Front half of a glossy robot head, which a hand twists with 0.8 N m to close a bottle. In mm from the head's centre: x across, y back, z up.
- Rear half meets it at y = 0: 60 wide, 24 up, 23.5 down. Four 1.7 x 8 screws from behind, at x, z = (±7, 14) and (±19.5, -8.5).
- The lower two also clamp ears of the inner frame: 2.2 thick, centred on y = 0, holes 3.2.
- Face window: 44.6 wide, 17.6 up, 17.2 down, 1.45 thick, front at y = -21. Behind it a 0.2 foil, 0.8 smaller all round.
- Mouth funnel at z = -6.5: flange 12.6 x 0.7 behind the foil, body 10.4.
- Light boxes, 12.1 square, at (±11.6, 4.7).
- Neck: lugs 36.4 x 6 x 1.6 and cone 31.2 across, tops at z = -18; the cone widens 10.5° a side.
- Button: 9 across, at the crown.
- Antenna springs: 2.9 across, 4 deep at (±11.4, 23.1), leaning 11° out.
- 50,000 a year.

Gloss, closed curves and this many seats in one piece call for injection moulding, and ABS takes a high polish. Everything draws along y, with 1° of draft on the skin and 0.6° on the ribs. The wall is 1.8 mm.

The face recess steps down twice, to a ledge for the window and a pocket for the foil, over a 1.4 mm floor. The floor has two 12.4 mm windows for the light boxes and an 11 mm hole with a flange seat for the funnel.

All four screw bosses rise from that floor and are cored from the front. Any sink then hides behind the window. The lower two stop 1.1 mm short of the joint and carry 3 mm spigots, which place the frame's ears before the screws clamp them.

A lip 1.2 mm high aligns the halves. It runs only round the cheeks, because the button, the antennae and the neck interrupt the edge elsewhere. Pairs of ribs carry the half-round sockets for the springs, and single ones stand at the neck's lugs. All are 0.7 mm thick at the joint and, with draft, grow to 1.08 mm near the face, 60% of the wall. Ribs of 1.2 mm would be too thick for a gloss skin: 67% of its wall at the joint and 1.57 mm or 87% near the face, so sink would show outside. The two of a pair stand 2.3 mm apart at the joint, close enough for the end of the 2.9 mm spring to rest on both.

CAD program (CadQuery, mm):

```python
"""Front shell."""

import math
import cadquery as cq

TANK_H = 29
HEAD_Z = 68.5
HEAD = (30, 24, 23.5)  # half width, crown, chin
HEAD_FULL = (2.55, 3)  # fullness of the outline above and below: 2 is an ellipse
HEAD_BULGE = (3.6, 3.4, 4.6)  # fullness from front to back at the cheek, crown and chin
FRONT = 21
FRONT_ROWS = (0.17, 0.34, 0.5, 0.64, 0.76, 0.86, 0.94, 1)
WALL, DRAFT, RIB_DRAFT, LEAD_IN = 1.8, 1, 0.6, 0.3
PLAY, SLIP, ROOM = 0.1, 0.15, 0.3  # a side: where a piece is located, where it slides in, where it only passes
LIP_H, LIP_FROM_X = 1.2, 19  # locating lip on both cheeks
FACE = (22.3, 17.6, 17.2)  # half width, top, bottom
FACE_FULL = (3.15, 3.3)
FACE_LAND = 0.7
FACE_T = 1.45
MASK_T = 0.2
MASK_INSET = 0.8
FLOOR_T = 1.4
LEDGE_Y = -FRONT + FACE_T
FLOOR_Y = LEDGE_Y + MASK_T + PLAY / 2
FLOOR_BACK_Y = FLOOR_Y + FLOOR_T
EYE_X = 11.6
EYE_Z = 4.7
WINDOW = 12.4
WINDOW_R = 1
MOUTH_Z = -6.5
FUNNEL_HOLE_D = 11
NOZZLE_FLANGE_D = 12.6
NOZZLE_FLANGE_T = 0.7
NECK_D, NECK_TOP_D, NECK_GAP = 39, 31.2, 0.5
NECK_Z = TANK_H + NECK_GAP - HEAD_Z
NECK_TOP_Z = -18
LUG_X, LUG_W, LUG_T, LUG_RIB_X = 18.2, 6, 1.6, 17.5
ROOT_X = 11.4
ROOT_Z = 23.1
ANTENNA_LEAN = 11
SOCKET_D, SOCKET_DEPTH, SOCKET_RIB_T, SOCKET_RIB_GAP = 3, 4, 0.7, 2.3  # at the parting; with draft the ribs grow to 60% of the wall
BUTTON_D = 9
PILOT_D = 1.35
PILOT_DEPTH = 8
BOSS_D = 4.2
BOSS_CORE_D = 2.4
SPIGOT_D = 3
UPPER_SCREW, LOWER_SCREW = (7, 14), (19.5, -8.5)  # x, z
PLATE_T = 2.2


def lean(length, angle=RIB_DRAFT):
    """What a face with draft gains over that length."""
    return abs(length) * math.tan(math.radians(angle))


def across(y, looks=-1):
    """The upright plane at y, looking forward (-1) or back (1)."""
    return cq.Plane(origin=(0, y, 0), xDir=(-looks, 0, 0), normal=(0, looks, 0))


def pair(x, z):
    return [(-x, z), (x, z)]


def oval(size, full, inset=0.0):
    """A superellipse of half width, top and bottom."""
    wide, top, bottom = (s - inset for s in size)
    points = []
    for k in range(32):
        c, s = math.cos(k * math.pi / 16), math.sin(k * math.pi / 16)
        high, n = (top, full[0]) if s > 0 else (bottom, full[1])
        r = (abs(c) ** n + abs(s) ** n) ** (-1 / n)
        points.append(cq.Vector(wide * r * c, high * r * s, 0))
    edge = cq.Edge.makeSpline(points, periodic=True, parameters=list(range(33)))
    return cq.Wire.assembleEdges([edge])


def head_section(deep, inset):
    """The head's outline at that distance before the parting, inset from the skin."""
    size = []
    for whole, at_face, n in zip(HEAD, FACE, HEAD_BULGE):
        rest = (at_face + FACE_LAND + lean(FRONT, DRAFT)) / whole
        dome = FRONT / (1 - rest**n) ** (1 / n) - inset
        size.append((whole - inset) * (1 - (max(deep, 0) / dome) ** n) ** (1 / n) - deep * lean(1, DRAFT))
    blend = min((HEAD[0] - inset - size[0]) / (HEAD[0] - FACE[0] - FACE_LAND), 1)
    outline = oval(size, [a + (b - a) * blend for a, b in zip(HEAD_FULL, FACE_FULL)])
    return outline.moved(across(-deep).location)


def head_half(inset=0.0):
    """The front half of the head as a solid. An inset one is a room, and runs on past the parting."""
    depth = FRONT - inset * (FRONT + FLOOR_BACK_Y) / WALL
    start = -inset * (LIP_H + 0.8) / WALL
    return cq.Solid.makeLoft([head_section(deep, inset) for deep in (start, *(depth * row for row in FRONT_ROWS))])


def oval_block(plane, outline, height):
    return cq.Workplane(plane).placeSketch(cq.Sketch().face(outline)).extrude(height)


def cheek_lip(inset, from_x):
    outline = cq.Sketch().face(oval(HEAD, HEAD_FULL, inset)).rect(2 * from_x, 3 * HEAD[1], mode="s").clean()
    return cq.Workplane(across(0, 1)).placeSketch(outline).extrude(LIP_H)


def shell_ribs():
    """Two ribs under each antenna, and one for each lug of the neck."""
    grow = 2 * lean(FRONT)
    gap = (SOCKET_RIB_GAP + SOCKET_RIB_T) / 2
    places = [
        cq.Location((s * ROOT_X, ROOT_Z, 0), (0, 0, 1), -s * ANTENNA_LEAN) * cq.Location((x, 0, 0))
        for s in (-1, 1)
        for x in (-gap, gap)
    ]
    outline = (
        cq.Sketch()
        .push(places)
        .rect(SOCKET_RIB_T + grow, 2 * (SOCKET_DEPTH + 1) + grow)
        .reset()
        .push(pair(LUG_RIB_X, NECK_TOP_Z - 2))
        .rect(SOCKET_RIB_T + grow, 7 + grow)
        .reset()
    )
    return cq.Workplane(across(-FRONT, 1)).placeSketch(outline).extrude(FRONT, taper=RIB_DRAFT)


def parting_holes():
    """What the two shells close round: the neck with its lugs, the button and the springs."""
    neck = cq.Solid.makeCone(
        NECK_D / 2 + PLAY, NECK_TOP_D / 2 + PLAY, NECK_TOP_Z - NECK_Z, pnt=cq.Vector(0, 0, NECK_Z)
    )
    lugs = cq.Workplane("XY", origin=(0, 0, NECK_TOP_Z - LUG_T / 2)).box(
        2 * (LUG_X + ROOM), LUG_W + 2 * SLIP, LUG_T + 2 * PLAY
    )
    button = cq.Workplane("XY", origin=(0, 0, HEAD[1])).circle(BUTTON_D / 2 + SLIP).extrude(1.5 * WALL, both=True)
    holes = cq.Workplane(obj=neck).union(lugs).union(button)
    for side in (-1, 1):
        socket = (
            cq.Workplane("XY")
            .circle(SOCKET_D / 2)
            .extrude(SOCKET_DEPTH, both=True)
            .rotate((0, 0, 0), (0, 1, 0), side * ANTENNA_LEAN)
            .translate((side * ROOT_X, 0, ROOT_Z))
        )
        holes = holes.union(socket)
    return holes


def pilot_hole():
    """The cored hole of a screw, with lead-in and draft, running along +Z."""
    mouth, floor = (PILOT_D + lean(PILOT_DEPTH)) / 2, (PILOT_D - lean(PILOT_DEPTH)) / 2
    return (
        cq.Workplane("XZ")
        .polyline([(0, 0), (PILOT_D / 2 + LEAD_IN, 0), (mouth, LEAD_IN), (floor, PILOT_DEPTH), (0, PILOT_DEPTH)])
        .close()
        .revolve(360, (0, 0, 0), (0, 1, 0))
        .val()
    )


def at_spots(solid, plane, spots):
    """Copies of a solid, standing on the plane at those places."""
    return cq.Workplane(plane).pushPoints(spots).eachpoint(lambda spot: solid.moved(spot), True)


SHELL_SCREWS = ((pair(*UPPER_SCREW), 0), (pair(*LOWER_SCREW), PLATE_T / 2))  # places, and how far the bosses stop short of the parting: the lower two clamp the carrier


def eye_windows():
    return (
        cq.Workplane(across(FLOOR_Y))
        .pushPoints(pair(EYE_X, EYE_Z))
        .rect(WINDOW, WINDOW)
        .extrude(-FLOOR_T)
        .edges("|Y")
        .fillet(WINDOW_R)
    )


ribs = shell_ribs().intersect(cq.Workplane(obj=head_half(WALL / 2)))
pilot = pilot_hole()
shell = (
    cq.Workplane(obj=head_half())
    .union(cheek_lip((WALL + PLAY) / 2, LIP_FROM_X))
    .cut(cq.Workplane(obj=head_half(WALL)))
    .union(ribs)
    .cut(parting_holes())
    .cut(oval_block(across(LEDGE_Y), oval(FACE, FACE_FULL, -SLIP), FRONT))  # recess for the face
    .cut(oval_block(across(FLOOR_Y), oval(FACE, FACE_FULL, MASK_INSET - PLAY), FACE_T))  # pocket for the mask
    .cut(eye_windows())
)

# the nozzle's way and the seat of its flange
mouth = cq.Workplane(across(FLOOR_Y, 1)).center(0, MOUTH_Z)
shell = shell.cut(mouth.circle(FUNNEL_HOLE_D / 2).extrude(FLOOR_T))
mouth = cq.Workplane(across(FLOOR_Y, 1)).center(0, MOUTH_Z)
shell = shell.cut(mouth.circle(NOZZLE_FLANGE_D / 2 + ROOM).extrude(NOZZLE_FLANGE_T))

for spots, short in SHELL_SCREWS:  # bosses, cored from behind the face
    long, tip = -FLOOR_BACK_Y - short, (PLATE_T - PLAY - short if short else 0)
    core = tip - PILOT_DEPTH - FLOOR_T - FLOOR_Y
    boss = cq.Solid.makeCone(BOSS_D / 2, BOSS_D / 2 + lean(long), long)
    shell = shell.union(at_spots(boss, across(-short), spots))
    if short:  # a spigot locates the carrier
        spigot = cq.Solid.makeCone(SPIGOT_D / 2 - 0.15, SPIGOT_D / 2, short + tip)
        shell = shell.union(at_spots(spigot, across(tip), spots))
    shell = shell.cut(at_spots(pilot, across(tip), spots))
    boss_core = cq.Solid.makeCone(BOSS_CORE_D / 2, BOSS_CORE_D / 2 - lean(core), core)
    shell = shell.cut(at_spots(boss_core, across(FLOOR_Y, 1), spots))

result = shell
```
